Hangs one side of a mower's cutting deck, with its engine, from two lift cranks.
- Datum: the deck plate's top, midway between the cranks; y forward, z up.
- Crank pins at y ±189.5, z 193.4, running in bronze bushes of 22 mm outside diameter.
- The deck plate is 3 mm steel. Two cross ribs, 38 mm high at this end, meet the inner face at y ±110.
- The cranks turn just outside the outer face, so nothing may stand out there.
- Loads: 3,700 N along z at one pin if the deck jams at that corner. On a 45 degree bank, 260 N sideways at each pin.
- Vibration, wet grass, heat from the engine.
- 600 a year.

The upright load is easy for any plate on edge; the sideways one decides. At the root of an ear, 42 mm above the deck, 260 N × 151 mm makes 39 N m. The ear is about 75 mm wide there, so 6 mm plate has a modulus of 450 mm³ and sees 87 MPa. That suits S235. At 4 mm it would be 196 MPa, too near yield for a vibrating part.

So I cut one flat 6 mm plate with two ears that widen toward the foot. Between them a web 42 mm high joins the ears and gives the ribs their full height to weld to. The foot is 343 mm long, which spreads the load along the thin deck plate. One plate for both ears also fixes the pin distance by laser.

About 10 mm of steel stays round the 22 mm bush holes. They are reamed after welding, so that the bushes press in true.

CAD program (CadQuery, mm):

```python
"""Deck hanger, drawn flat from the brief's datum: x here is the brief's y (forward), y is its z (up), and the thickness lies half each side of z = 0."""

from math import cos, radians, sin
import cadquery as cq

SIDES = LEFT, RIGHT = -1, 1
FRONT_PIVOT, REAR_PIVOT = (362, 368), (-17, 368)
ARM = 175
CRANK_ANGLE = 10
ARM_END = (-ARM * cos(radians(CRANK_ANGLE)), ARM * sin(radians(CRANK_ANGLE)))
BUSH_D = 22
HANGER_T = 6
DECK_Z = 205

PIVOT_SPAN = FRONT_PIVOT[0] - REAR_PIVOT[0]
HANGER_EARS = [(way * PIVOT_SPAN / 2, FRONT_PIVOT[1] + ARM_END[1] - DECK_Z) for way in SIDES]

ear, top = HANGER_EARS[1]
# rounded corners of the right half: x, y, radius
corners = [(ear + 25, top + 21, 19), (ear - 16, top + 21, 20), (ear - 85, 42, 25)]

hanger = (
    cq.Workplane("XY")
    .polyline([(0, 0), (ear - 18, 0), *[(x, y) for x, y, _ in corners], (0, 42)])
    .close()
    .extrude(HANGER_T / 2, both=True)
)
for x, y, radius in corners:
    hanger = hanger.edges("|Z").edges(cq.selectors.NearestToPointSelector((x, y, 0))).fillet(radius)

result = (
    hanger.mirror("YZ", union=True)
    .faces(">Z")
    .workplane(origin=(0, 0, 0))
    .pushPoints(HANGER_EARS)
    .hole(BUSH_D)
)
```
